In a robot's wrist, the motor sits 302 mm from the joint that it tilts. Two equal gears in line carry the drive from a 24-tooth pinion on the motor to a 58-tooth wheel on the joint, all module 2, 20° and 16 mm wide; they turn on fixed axles 113 and 223 mm from the wheel's axis. Each runs on one 6204 ball bearing (47 mm outside, 14 mm wide) that starts 2 mm in from the gears' rear face, and the axle holds only the inner ring. The motor peaks at 21 Nm and reverses constantly, in an oil bath. Design this gear; 2,000 a year.

Pinion and wheel take up 24 + 58 mm of the 302 mm, which leaves 220 mm for two equal gears: 110 mm pitch diameter, or 55 teeth. Peak tooth force is 21 / 0.024 = 875 N, about 66 MPa at the tooth root. That is low, which suits an idler whose teeth bend both ways in every turn.

The gear is 16MnCr5, turned, hobbed and case-hardened. The bore is ground last, to 46.98 mm. The outer ring turns under a load that stands still, so it needs this tight fit or it would creep.

The gear must also locate the bearing endways. A 2 mm shoulder with a 42 mm opening stops it on one side, and a circlip in a 49.5 mm groove on the other. The bearing reaches exactly to the gear's front face, so the groove needs a hub beyond it. That hub is 62 mm across and 6 mm long, with 6 mm of wall round the groove and 4 mm in front of it.

CAD program (build123d, mm):

```python
"""Idler."""

import math
from typing import NamedTuple
from build123d import *

O, X, Y, Z = Vector(0, 0, 0), Vector(1, 0, 0), Vector(0, 1, 0), Vector(0, 0, 1)
CUT = Mode.SUBTRACT
PITCH = {3: 0.5, 4: 0.7, 5: 0.8, 6: 1, 8: 1.25, 10: 1.5, 12: 1.75, 16: 2, 20: 2.5}


class Holes(NamedTuple):
    """Holes that start at spots; way points out of the metal. A counterbore stands sink above them, and the drill's point tip below."""
    name: str
    spots: tuple
    way: Vector
    d: float
    depth: float
    thread: int = 0
    reach: float = 0
    sink_d: float = 0
    sink: float = 0
    reamed: bool = False
    fine: float = 0
    tip: float = 0

    @property
    def pitch(self):
        return self.fine or PITCH[self.thread]

    def moved(self, place):
        return self._replace(spots=tuple(point(place, s) for s in self.spots), way=heading(place, self.way))

    def mating(self, thick):
        """The same holes through the flange that lies on them."""
        return self._replace(way=-self.way, depth=thick + 1, tip=0)


class Seat(NamedTuple):
    """A round machined recess or face that stands height above its floor; cored is open already, and the mouth has a lead-in."""
    name: str
    floor: Vector
    way: Vector
    d: float
    height: float
    cored: float = 0
    mouth: float = 0


class Groove(NamedTuple):
    """A circlip's groove in a bore; it stands height above its floor."""
    name: str
    floor: Vector
    way: Vector
    d: float
    height: float


class Flat(NamedTuple):
    """A rectangular machined face, with corners of the cutter's radius."""
    name: str
    floor: Vector
    way: Vector
    length: float
    width: float
    height: float
    corner: float = 11


class Gear(NamedTuple):
    module: float
    teeth: int
    width: float
    shift: float = 0

    @property
    def radius(self):
        return self.module * self.teeth / 2

    @property
    def tip(self):
        return self.radius + self.module * (1 + self.shift)

    @property
    def backlash(self):
        return 0.04 * self.module


def across(way):
    return Y if abs(way.X) > 0.9 else X


def plane(origin, way, along=None):
    return Plane(origin, x_dir=along or across(way), z_dir=way)


def point(place, spot):
    return Vector(*(round(v, 6) for v in (place * Pos(spot)).position))


def heading(place, way):
    return Vector(*(round(v, 9) for v in (place * Pos(way)).position - place.position))


def polar(radius, angle):
    return radius * math.cos(math.radians(angle)), radius * math.sin(math.radians(angle))


def oblong(u0, u1, v0, v1, corner=0):
    return [(u0, v0, corner), (u1, v0, corner), (u1, v1, corner), (u0, v1, corner)]


LEAD = 0.8  # lead-in chamfers
N7 = 0.02  # off the bore of bearing seats and of hubs that are shrunk on
IDLER_5 = Gear(2, 55, 16)
IDLER_BEARING = (20, 47, 14)


def corners(points):
    """The corners of a closed outline as (in, middle of the arc, out). A third number rounds a corner, or chamfers it if it is negative."""
    out = []
    for before, here, after in zip([points[-1], *points], points, [*points[1:], points[0]]):
        p, size = Vector(*here[:2]), here[2] if len(here) > 2 else 0
        a, b = (Vector(*before[:2]) - p).normalized(), (Vector(*after[:2]) - p).normalized()
        half = math.radians(a.get_angle(b)) / 2
        back = size / math.tan(half) if size > 0 else -size
        out.append((p + a * back, p + (a + b).normalized() * (size / math.sin(half) - size) if size > 0 else None, p + b * back))
    return out


def outline(points):
    turns = corners(points)
    with BuildSketch(mode=Mode.PRIVATE) as sketch:
        with BuildLine():
            for (start, middle, end), following in zip(turns, [*turns[1:], turns[0]]):
                if middle is not None:
                    ThreePointArc(start, middle, end)
                elif start != end:
                    Line(start, end)
                if end != following[0]:
                    Line(end, following[0])
        make_face()
    return sketch.sketch


def level(axis, at):
    """The sketch plane across an axis: (y, z), (x, z) or (x, y)."""
    return Plane.YZ.offset(at) if axis == X else Plane.XZ.offset(-at) if axis == Y else Plane.XY.offset(at)


def slab(points, axis, start, end, edges=(0, 0), mode=Mode.ADD, at=O):
    """Extrudes an outline along an axis, and rounds the edges of its two ends."""
    with BuildPart(mode=Mode.PRIVATE) as block:
        extrude(Pos(at) * level(axis, start).location * outline(points), end - start, dir=axis)
        for index, radius in zip((0, -1), edges):
            if radius:
                fillet(block.faces().sort_by(Axis(O, axis))[index].edges(), radius)
    add(block.part, mode=mode)


def revolved(profile, centre=O, way=Z):
    with BuildPart(mode=Mode.PRIVATE) as body:
        revolve(Plane.XZ * outline(profile), Axis.Z)
    return plane(centre, way).location * body.part


def turned(profile, centre=O, way=Z, mode=Mode.ADD):
    """Revolves a profile of (radius, height) about way."""
    add(revolved(profile, centre, way), mode=mode)


def tube(bore, outer, start, end, edge=0):
    """The profile of a plain ring or, without a bore, of a pin."""
    return [(bore / 2, start, edge if bore else 0), (outer / 2, start, edge), (outer / 2, end, edge), (bore / 2, end, edge if bore else 0)]


def machine(*cuts):
    """Takes seats, flats and holes out of the piece."""
    pockets, drills = [], []
    for cut in cuts:
        if isinstance(cut, Flat):
            pockets.append(extrude(plane(cut.floor, cut.way) * outline(oblong(-cut.length / 2, cut.length / 2, -cut.width / 2, cut.width / 2, cut.corner)), cut.height, dir=cut.way, mode=Mode.PRIVATE))
        elif isinstance(cut, Groove):
            drills.append(revolved(tube(0, cut.d, 0, cut.height), cut.floor, cut.way))
        elif isinstance(cut, Seat):
            r = cut.d / 2
            mouth = [(r, cut.mouth - LEAD), (r + LEAD + cut.height - cut.mouth, cut.height)] if cut.mouth else [(r, cut.height)]
            pockets.append(revolved([(0, 0), (r, 0), *mouth, (0, cut.height)], cut.floor, cut.way))
    for cut in (c for c in cuts if isinstance(c, Holes)):
        r = (cut.thread or cut.d) / 2
        thread = [(cut.d / 2, -cut.reach), (r, -cut.reach)] if cut.thread else []
        top = [(r, 0), (cut.sink_d / 2, 0), (cut.sink_d / 2, cut.sink), (0, cut.sink)] if cut.sink else [(r, 0), (0, 0)]
        drill = revolved([(0, -cut.depth - cut.tip), (cut.d / 2, -cut.depth), *thread, *top], O, cut.way)
        drills += [Pos(spot) * drill for spot in cut.spots]
    for tools in filter(None, (pockets, drills)):
        add(tools, mode=CUT)


def teeth(gear, start):
    """Cuts the gaps of an involute gear from z = start; a tooth lies on +x."""
    m, angle = gear.module, math.radians(20)
    base, root = gear.radius * math.cos(angle), gear.tip - 2.25 * m
    tooth = (math.pi * m / 2 + 2 * gear.shift * m * math.tan(angle) - gear.backlash) / (2 * gear.radius) + math.tan(angle) - angle
    low = max(base, root)

    def flank(r):
        roll = math.acos(min(base / r, 1))
        return polar(r, 180 / gear.teeth - math.degrees(tooth - math.tan(roll) + roll))

    side = [flank(low + (gear.tip + 0.25 * m - low) * f) for f in (0, 0.1, 0.3, 0.6, 1)]
    other, foot = [(x, -y) for x, y in side], flank(root)
    with BuildSketch(Plane.XY.offset(start), mode=Mode.PRIVATE) as gap:
        with BuildLine():
            Spline(*side)
            Spline(*other)
            Line(side[-1], other[-1])
            Polyline(*([side[0], foot, (foot[0], -foot[1]), other[0]] if root < base else [side[0], other[0]]))
        make_face()
    cutter = extrude(gap.sketch, gear.width, dir=Z, mode=Mode.PRIVATE)
    add([Rot(Z=(k + 0.5) * 360 / gear.teeth) * cutter for k in range(gear.teeth)], mode=CUT)


def key_top(shaft, width):
    """From the axis to the floor of a DIN 6885 keyway in a hub."""
    return shaft / 2 + {6: 2.8, 8: 3.3, 28: 6.4}[width]


def keyway(shaft, width, start, end, twin=False):
    slab(oblong(-twin * key_top(shaft, width), key_top(shaft, width), -width / 2, width / 2), Z, start, end, mode=CUT)


IDLER_HUB, IDLER_CIRCLIP = (31, 22), (40.7, 49.5, 1.75)  # the bearing's outer ring stands between the idler's shoulder and a circlip DIN 472 47 x 1.75
IDLER_PROFILE = [(21, 0), (IDLER_5.tip, 0), (IDLER_5.tip, IDLER_5.width), (IDLER_HUB[0], IDLER_5.width, 1), (*IDLER_HUB, -0.5), ((IDLER_BEARING[1] - N7) / 2, IDLER_HUB[1], -0.5), ((IDLER_BEARING[1] - N7) / 2, 2), (21, 2)]
IDLER_GROOVE = Groove("circlip groove", Z * IDLER_5.width, Z, IDLER_CIRCLIP[1], 1.85)
profile = IDLER_PROFILE
gear = IDLER_5
bore = 0
key = 0
cuts = (IDLER_GROOVE,)
twin = False

with BuildPart() as piece:
    turned(profile)
    if key:
        heights = [p[1] for p in profile if abs(2 * p[0] - bore) < 2 * N7]
        keyway(bore, key, min(heights), max(heights) - (5 if profile[0][0] == 0 else 0), twin)
    machine(*cuts)
    teeth(gear, min(p[1] for p in profile if p[0] == gear.tip))

result = piece.part
```
